This frame holds a pool robot's filter medium over its removable bottom panel and encloses the dirt, up to 1 kg wet. Datum: middle of the panel's inner floor; X across, Z up.

- Medium: two pleated packs of 242 × 94 × 20 mm and two of 224 × 29 × 10 mm, to be bonded in.
- The panel has a 3 mm high fence, 243 × 215 mm outside, and two spring clips 26 mm wide on the long sides. Their barbs face down at Z = 35.5 and reach in to Y = ±108.4; thumbs need room behind the tabs, which end at Z = 50.
- Latch housings stand at X = ±125.7.
- The pump pulls the frame up against ribs at Z = 61.8, X = 0 and ±90, from Y = ±92 outward.

Water enters from below, through two inlets in the panel; their rubber flaps swing up to Z = 35 inside the frame and close when the flow stops. As the robot is lifted, the water must drain but the dirt must stay. Owners take the frame off wet-handed and hose it out. 15,000 a year.

Most of the flow goes up, so the two large packs lie side by side in the roof behind twenty windows. The small packs sit low in the long walls behind four windows each. When the robot leaves the water, the chamber drains through them and the dirt stays behind the medium.

The frame is a box of 248 × 220 mm that drops over the fence with about 0.3 mm of play. At Z = 35.4 its long sides step in by 12 mm. That shelf takes the clips' barbs and leaves room for a thumb behind each tab. Four ledges along the top edges give wet fingers a hold.

The roof ends at Z = 61.4, just under the ribs, so they relieve the clips once the pump has pulled it up by 0.4 mm. ABS with 2.2 mm walls moulds well and bonds to the packs. A slide on each long side forms shelf, ledges and windows. The ledges, which stand out 7 mm, and all the windows have 0.7° of draft along their mould's travel, since with straight faces they wouldn't leave it cleanly. The ledges narrow outward and the wall windows inward, for the slides; the roof windows narrow upward, for the core. This leaves a ledge 2.1 mm thick at its edge.

The model, in build123d:

```python
"""Filter frame. Lifts off the bottom panel by its four ledges, to be emptied and hosed out; it is renewed whole, with its medium.
Z = 0 lies 16.6 mm below the panel's inner floor."""

import math
from build123d import *

DRAFT = 0.012                 # least slope of walls, rib, ledges and windows, 0.7 degrees
FRAME_Z = 16.6
FILTER_HALF, FILTER_WALL, FILTER_STEP_Z, FILTER_SHELF, FILTER_TOP = (124, 110), 2.2, 52, 12, 78
CLIP_W = 26
PLEAT_H = 20
PLEAT_Y = 48.3
WALL_PACK_HALF = (112, 14.7)
WALL_PACK_Z = 34.8
WALL_WINDOWS_X = ((16, 60), (64, 108))
TURNS = (Rot(0, 0, 0), Rot(0, 0, 180))


def both(u, v):
    return [(u, v), (-u, v)]


def four(u, v):
    return [(u, v), (-u, v), (-u, -v), (u, -v)]


def oblong(half_u, half_v, r):
    return [(u, v, r) for u, v in four(half_u, half_v)]


def outline(corners, inset=0.0):
    """A face through corners (u, v, radius), counter-clockwise, moved inward by inset."""
    points, bends = [Vector(c[0], c[1]) for c in corners], []
    for k, here in enumerate(points):
        before, after = (here - points[k - 1]).normalized(), (points[(k + 1) % len(points)] - here).normalized()
        turn = math.atan2(before.cross(after).Z, before.dot(after))
        here = here + Vector(0, 0, 1).cross(before + after) * (inset / (1 + before.dot(after)))
        r = max(corners[k][2] - math.copysign(1, turn) * inset, 0.4) if len(corners[k]) > 2 and corners[k][2] else 0
        reach = r * math.tan(abs(turn) / 2)
        bends.append((here - before * reach, before, here + after * reach, r))
    edges = []
    for k, (start, way, end, r) in enumerate(bends):
        edges.append(Edge.make_line(bends[k - 1][2], start))
        if r:
            edges.append(Edge.make_tangent_arc(start, way, end))
    return Face(Wire(edges))


def levels(corners, *steps, plane=Plane.XY):
    """Sections for a drafted loft: the outline at each (height, inset)."""
    return [plane.offset(height) * outline(corners, inset) for height, inset in steps]


def block(x, y, z):
    (x0, x1), (y0, y1), (z0, z1) = sorted(x), sorted(y), sorted(z)
    return Solid.make_box(x1 - x0, y1 - y0, z1 - z0, Plane((x0, y0, z0)))


def rib(x, y, z0, z1):
    """A drafted rib over the ranges x and y, rooted at z0."""
    (x0, x1), (y0, y1) = sorted(x), sorted(y)
    faces = levels([(x0, y0), (x1, y0), (x1, y1), (x0, y1)], (z0, 0), (z1, abs(z1 - z0) * DRAFT))
    return Solid.make_loft([f.outer_wire() for f in faces], ruled=True)


FLOOR_TOP = FRAME_Z


def filter_form(inset, floor):
    """A box whose long sides step in: the shelf takes the clips' barbs and leaves room for a thumb behind their tabs."""
    lean = lambda z: inset + (z - FLOOR_TOP) * DRAFT
    step, top, upper = FILTER_STEP_Z - inset, FILTER_TOP - inset, FILTER_HALF[1] - FILTER_SHELF - inset
    side = [(FILTER_HALF[1], floor), (FILTER_HALF[1], step), (upper, step + 0.2), (upper - 0.35, top)]
    with BuildPart() as part:
        loft(levels(oblong(*FILTER_HALF, 6), (floor, lean(floor)), (top, lean(top))), ruled=True)
        extrude(Plane.YZ * outline(side + [(-y, z) for y, z in side[::-1]]), 130, both=True, mode=Mode.INTERSECT)
    return part.part


under, upper = FILTER_TOP - FILTER_WALL, FILTER_HALF[1] - FILTER_SHELF
with BuildPart() as part:
    add(filter_form(0, FLOOR_TOP))
    with Locations(*TURNS):
        for x0, x1 in ((CLIP_W, WALL_WINDOWS_X[1][1]), (-WALL_WINDOWS_X[1][1], -CLIP_W)):
            # a ledge narrows outward, for the slide; its top is flush with the roof
            ledge = Rot(90, 0, 0) * rib((x0, x1), (under, FILTER_TOP + 1), upper - 1, upper + 7)
            add(ledge & block((-130, 130), (-130, 130), (0, FILTER_TOP)))
    add(filter_form(FILTER_WALL, FLOOR_TOP - 1), mode=Mode.SUBTRACT)
    add(rib((1.8 - FILTER_HALF[0], FILTER_HALF[0] - 1.8), (-1.2, 1.2), under + 1, under - PLEAT_H))
    with BuildSketch(Plane.XY.offset(under - 1)):
        with Locations((0, PLEAT_Y), (0, -PLEAT_Y)), GridLocations(48, 46, 5, 2):
            RectangleRounded(44, 42, 3)
    extrude(amount=5, taper=math.degrees(DRAFT), mode=Mode.SUBTRACT)    # the core leaves downward
    # windows low in the long walls: the dirt stays behind the medium while its water drains, as the robot is lifted
    # they narrow inward, for the slides
    with Locations(*TURNS):
        for x0, x1 in WALL_WINDOWS_X:
            for x, z in both((x0 + x1) / 2, WALL_PACK_Z):
                window = [(x + u, z + v, r) for u, v, r in oblong((x1 - x0) / 2, WALL_PACK_HALF[1] - 1.5, 3)]
                faces = levels(window, (FILTER_HALF[1] - 4, 5 * DRAFT), (FILTER_HALF[1] + 1, 0), plane=Plane.XZ)
                add(Solid.make_loft([f.outer_wire() for f in faces], ruled=True), mode=Mode.SUBTRACT)

result = part.part
```
